Two arms hold the stern thrusters of an underwater drone out from its frame, one each side, 600 a year in all. The frame offers a reamed 18 mm bore, 23 mm deep, in a flat face, open at its inner end to let the lead through, with a countersunk M5 screw that enters from astern, square to the bore and 8 mm below the face. Taking the bore's centre at that face as datum, the motor's flange centre lies 71.5 mm out and 5.5 mm ahead, and its axis points outward, leaning 40.3° ahead of the bore's. The flange is 34 mm across, with a 13.9 mm pilot 2 mm long, a shaft end that stands 8.5 mm out of it and turns with a collar and screw that sweep 11.4 mm, and two M3 threads right through its 5 mm thickness, 13 mm either side of the axis and square to the plane of the lean. A 5.4 mm lead leaves the flange 10 mm from its axis, on the frame's side, and must reach the frame unseen. Thrust peaks at 75 N, either way, in salt water.

The motor's axis and the bore's axis cross 65 mm from the frame, so I put a ball of 38 mm there and mill one flat on it, 8.5 mm from its centre. The flat sets the 40.3° angle, and the rest of the outside is plain turning in 6061-T6, hard anodised. The pocket, the cross holes and the key thread are milled and drilled.

A 22 mm shank ends in a 17.94 mm spigot, 16 mm long, with one M5 thread that keys it. Since that thread lies in the plane of the bend, the same arm fits both sides.

The lead sets the bore: 8 mm for a 5.4 mm cable, flared at the mouth. Strength is no issue. The thrust bends the arm by 75 × sin 40.3° × 65 = 3.2 N m, about 6 MPa at the spigot's root.

In the flat, a 14 mm pocket 12 mm deep takes the pilot and the shaft's end, and an 8 mm hole beside it leads the cable into the shank. That hole's centre is 9.5 mm from the motor's axis, so it breaks 7 + 4 − 9.5 = 1.5 mm into the pocket, and the lead passes the turning collar. In the middle of its hole it clears the screw by 9.5 − 2.7 − 5.7 = 1.1 mm, but the arm as drawn doesn't keep it there, and a slack lead can rub through. It must be drawn taut from the spigot, which pulls it to the hole's far side, and be fixed at the spigot's mouth with a dab of sealant before its plug is moulded on. Two M3 screws enter from behind, in 6.5 mm seats that leave 15.5 mm of grip.

The model, in FreeCAD:

```python
"""Stern arm. The origin is the ball's centre; z runs along the shank to the frame, whose face lies at z = 65, and x points ahead."""

import math
import FreeCAD as App
import Part
from FreeCAD import Vector

SIDES = (1, -1)  # starboard, port
STERN_SPLAY, CANT = 48, 15
PILOT_R = 7
MOUNT_SCREW_R = 13
LEAD_R = 10
BALL_R, BALL_FLAT, SHANK_R, ARM_SPIGOT_R, ARM_SPIGOT, ARM_BORE = 19, 8.5, 11, 9, 16, 8
STERN_ARM, MOUNT_SEAT_D, MOUNT_GRIP = 65, 6.5, 15.5
X, Y, Z = Vector(1, 0, 0), Vector(0, 1, 0), Vector(0, 0, 1)


def sin(angle):
    return math.sin(math.radians(angle))


def cos(angle):
    return math.cos(math.radians(angle))


bend = math.degrees(math.asin(cos(STERN_SPLAY) * cos(CANT)))  # between the shank and the way the ball's flat looks
normal = Vector(sin(bend), 0, -cos(bend))


def on_flat(x, y, z=0):
    """A point in the frame of the ball's flat, whose z points out of the ball."""
    return Vector(cos(bend), 0, sin(bend)) * x + Y * y + normal * (BALL_FLAT + z)


# The spigot has 0.06 of play
fit = ARM_SPIGOT_R - 0.03
tip = STERN_ARM + ARM_SPIGOT

ball = Part.makeSphere(BALL_R).rotated(Vector(0, 0, 0), Z, 180)
shank = Part.makeCylinder(SHANK_R, STERN_ARM)
spigot = Part.makeCylinder(fit, ARM_SPIGOT - 0.6, Z * STERN_ARM)
spigot_end = Part.makeCone(fit, fit - 0.6, 0.6, Z * (tip - 0.6))
piece = ball.multiFuse([shank, spigot, spigot_end]).removeSplitter()

cuts = [
    Part.makeCylinder(ARM_BORE / 2, tip),
    Part.makeCylinder(BALL_R + 1, BALL_R, on_flat(0, 0), normal),  # the ball's flat
    # the motor's pilot and the way for its lead
    Part.makeCylinder(PILOT_R, 12, on_flat(0, 0), -normal),
    Part.makeCylinder(8 / 2, 19, on_flat(LEAD_R - 0.5, 0), -normal),
    # M5 key screw, into the bore
    Part.makeCylinder(5 / 2, 7, Vector(-ARM_SPIGOT_R, 0, STERN_ARM + ARM_SPIGOT / 2), X),
    # a flared mouth for the lead
    Part.makeCone(ARM_BORE / 2, 14 / 2, (14 - ARM_BORE) / 2, Z * (tip - (14 - ARM_BORE) / 2)),
]
for side in SIDES:
    # seat and clearance of an M3 mount screw
    cuts.append(Part.makeCylinder(MOUNT_SEAT_D / 2, 2 * BALL_R - MOUNT_GRIP, on_flat(0, side * MOUNT_SCREW_R, -2 * BALL_R), normal))
    cuts.append(Part.makeCylinder(3.4 / 2, MOUNT_GRIP + 1, on_flat(0, side * MOUNT_SCREW_R), -normal))

for tool in cuts:
    piece = piece.cut(tool)

result = piece.removeSplitter()
Part.show(result)
```
